Two lamps and a locating transmitter ride behind the camera of a pipe crawler, held together by a plastic block. This piece carries that block from the camera's rear clamp. The clamp's top is a level pad, 28 mm wide and 16 mm long, parted down its middle by a 3.2 mm slit. Measured backwards from the pad's centre, the block's top lies at the same height from 75 to 119 mm and is 55 mm wide. Lamps and block weigh about 0.8 kg, with their centre near 100 mm, and someone may lean on the block's far end with 100 N. It works in sewage and spray; 60 a year.

Pad and block are level with each other, so a straight flat bar across both tops is all that is needed, with no bends. It is laser-cut from 6 mm 6061-T6, 28 mm wide like the pad and 124 mm long, then drilled in a jig and anodised.

The hand at the far end governs. The bar bends over the pad's rear edge, 8 mm behind the centre: 100 N x 111 mm plus 8 N x 92 mm is 11.8 N m. On a section modulus of 28 x 6² / 6 = 168 mm³ that makes 70 MPa, about a quarter of the yield stress. The end sinks some 1.3 mm under the hand.

Two M4 screws, one on each side of the slit, hold the bar to the pad and see about 740 N each. Four more hold the block, in two rows 22 mm apart, so that it can't rock. All six sit 8 mm off the middle.

The part in build123d (millimetres):

```python
"""Boom. Reaches back from the rear saddle."""

from build123d import *

CLEAR = {1.6: 1.8, 2: 2.4, 2.5: 2.9, 3: 3.4, 4: 4.5, 5: 5.5, 6: 6.6, 8: 8.4}  # clearance holes
SIDES = (-1, 1)  # left, right
SADDLE_T = 16
SONDE_Y = (-119, -75)
BOOM_W, BOOM_T, BOOM_SCREW_X, BOOM_SCREW_Y = 28, 6, 8, (-108, -86)

start, end = SONDE_Y[0] + 3, SADDLE_T / 2
with BuildPart() as boom:
    with BuildSketch():
        with Locations((0, (start + end) / 2)):
            RectangleRounded(BOOM_W, end - start, 3)
        with Locations(*[(s * BOOM_SCREW_X, y) for s in SIDES for y in (*BOOM_SCREW_Y, 0)]):
            Circle(CLEAR[4] / 2, mode=Mode.SUBTRACT)
    extrude(amount=BOOM_T)

result = boom.part
```
